A plate cutter's welded box beam needs its top closed; 60 a year. The beam is 560 mm wide, with a 20 mm front and a 10 mm back wall, and 3580 mm long between end plates. From its centre, x along and y backward, the top holds by M8 a cabinet (x −1735, −1155; y 135, 245) and a 90 kg source (x 1073, 1780; y 15, 195). M6 screws hold an 18 kg cooler (x 146, 522; y 10, 150), an earth (−1665, 215) and switch flags (x ±1380, ±1430; y −170). M5 holds a cable chain (x −205; y −109, −59). Two racks, centred on x ±722.6, take 3400 N through twelve M6 each at 125 mm pitch and 8 mm dowels at x ±62.6, ±1382.6, all at y −222. Cables pass at (−1275, 230), (−90, −84) and (850, 110).

The plate fits between the beam's walls, so it is 3580 x 530 mm, laser-cut from S355. Ten millimetres gives eight turns of M8 thread, so the equipment needs no nuts inside a closed beam. It also holds the dowels. These are 32 mm long and sit flush in a rack 24 mm high, so they reach 8 mm into the plate, 7.5 mm of it below the lead-in: if two of them took the whole rack force, they would press on the plate with 3400 / (2 x 8 x 7.5) = 28 MPa, little for S355. Threads are cut after the beam is welded, because welding would pull their pattern out of place. The dowel holes are reamed last, through the rack once it is aligned, 0.02 mm under size for a press fit. The cabinet's cables get a 200 x 50 mm window, and the other two places 120 mm square ones; all have 15 mm corners, so that no sharp corner starts a crack.

The model, in FreeCAD:

```python
"""Beam top."""

import math

import FreeCAD as App
import Part
from FreeCAD import Vector


def grid(xs, ys):
    return [(x, y) for x in xs for y in ys]


def corners(x, y):
    return grid((-x, x), (-y, y))


def on(face, spots):
    return [face + Vector(*spot) for spot in spots]


LEAD_IN = 0.5
PRESS = 0.02
MODULE = 2
PINION_TEETH = 20
TOOTH = math.pi * MODULE
PINION_R = MODULE * PINION_TEETH / 2
RACK_LINE = 22
CROSS_TEETH = 230
RACK_PITCH = 125
RACK_SCREW_IN = 9
RACK_DOWEL = (8, 32)
CROSS_RACK_SCREWS = [RACK_PITCH * (k + 0.5) for k in range(-6, 6)]
CROSS_RACK_DOWELS = (-660, 660)
GAUGE = 3400
FLAG_L = 80
FLAG_SCREWS = (-25, 25)
TRUCK_W = 220
BEAM_W = 560
BEAM_T = 10
FACE_T = 20
END_T = 20
BEAM_L = GAUGE + TRUCK_W - 2 * END_T
BEAM_IN, BEAM_MID = BEAM_W - FACE_T - BEAM_T, (FACE_T - BEAM_T) / 2
CROSS = 2560
CROSS_DRIVE_Y = -255
CROSS_RACK_Y = CROSS_DRIVE_Y + PINION_R + RACK_LINE
CROSS_RACKS = (-CROSS_TEETH * TOOTH / 2, CROSS_TEETH * TOOTH / 2)
CROSS_SENSOR = (105, -170)
CROSS_OVERRUN = 20
CROSS_FLAGS = [s * ((CROSS + FLAG_L) / 2 + CROSS_SENSOR[0] - CROSS_OVERRUN) for s in (-1, 1)]
CHAIN_Y = -84
CHAIN_X = -255
CHAIN_SCREWS = grid([50], (-25, 25))
CHAIN_OUTLET = CHAIN_X + 165
CABINET_W = 730
CABINET_X, CABINET_Y = (CABINET_W - GAUGE - TRUCK_W) / 2, 65
CABINET_SCREWS, CABINET_OUTLET, OUTLET = grid((-290, 290), (70, 180)), (170, 165), (200, 50)
FRAME_EARTH = (-220, 150)
SOURCE_AT = (1458, 125)
SOURCE_SCREWS = grid((-385, 322), (-110, 70))
COOLER_AT = (334, 80)
COOLER_SCREWS = corners(188, 70)
TOP_OUTLETS, TOP_OUTLET = [(CHAIN_OUTLET, CHAIN_Y), (850, 110)], (120, 120, BEAM_T, 15)  # to chain and source


def window(places, width, length, depth, r):
    tools = []
    for place in places:
        box = Part.makeBox(width, length, depth, place - Vector(width / 2, length / 2, depth))
        upright = [e for e in box.Edges if e.BoundBox.ZLength > depth / 2]
        tools.append(box.makeFillet(r, upright))
    return tools


def hole(places, diameter, depth):
    return [Part.makeCylinder(diameter / 2, depth, place - Vector(0, 0, depth)) for place in places]


def seat(places, diameter, depth, edge=LEAD_IN):
    tools = []
    for place in places:
        bore = Part.makeCylinder(diameter / 2, depth - edge, place - Vector(0, 0, depth))
        lead_in = Part.makeCone(diameter / 2, diameter / 2 + edge, edge, place - Vector(0, 0, edge))
        tools.append(bore.fuse(lead_in))
    return tools


top = Vector(0, 0, BEAM_T)
cabinet = top + Vector(CABINET_X, CABINET_Y)
plate = Part.makeBox(BEAM_L, BEAM_IN, BEAM_T, Vector(-BEAM_L / 2, BEAM_MID - BEAM_IN / 2, 0))

cuts = window(on(cabinet, [CABINET_OUTLET]), *OUTLET, BEAM_T, 15)  # cable ways
cuts += window(on(top, TOP_OUTLETS), *TOP_OUTLET)
cuts += hole(on(cabinet, CABINET_SCREWS) + on(top + Vector(*SOURCE_AT), SOURCE_SCREWS), 8, BEAM_T)
cuts += hole(on(top + Vector(*COOLER_AT), COOLER_SCREWS) + on(cabinet, [FRAME_EARTH]), 6, BEAM_T)
cuts += hole(on(top + Vector(CHAIN_X, CHAIN_Y), CHAIN_SCREWS), 5, BEAM_T)
cuts += hole(on(top, [(x + s, CROSS_RACK_Y - RACK_SCREW_IN) for x, s in grid(CROSS_RACKS, CROSS_RACK_SCREWS)]), 6, BEAM_T)
cuts += seat(on(top, [(x + s, CROSS_RACK_Y - RACK_SCREW_IN) for x, s in grid(CROSS_RACKS, CROSS_RACK_DOWELS)]), RACK_DOWEL[0] - PRESS, BEAM_T)
cuts += hole(on(top, [(x + s, CROSS_SENSOR[1]) for x, s in grid(CROSS_FLAGS, FLAG_SCREWS)]), 6, BEAM_T)

result = plate.cut(cuts)
Part.show(result)
```
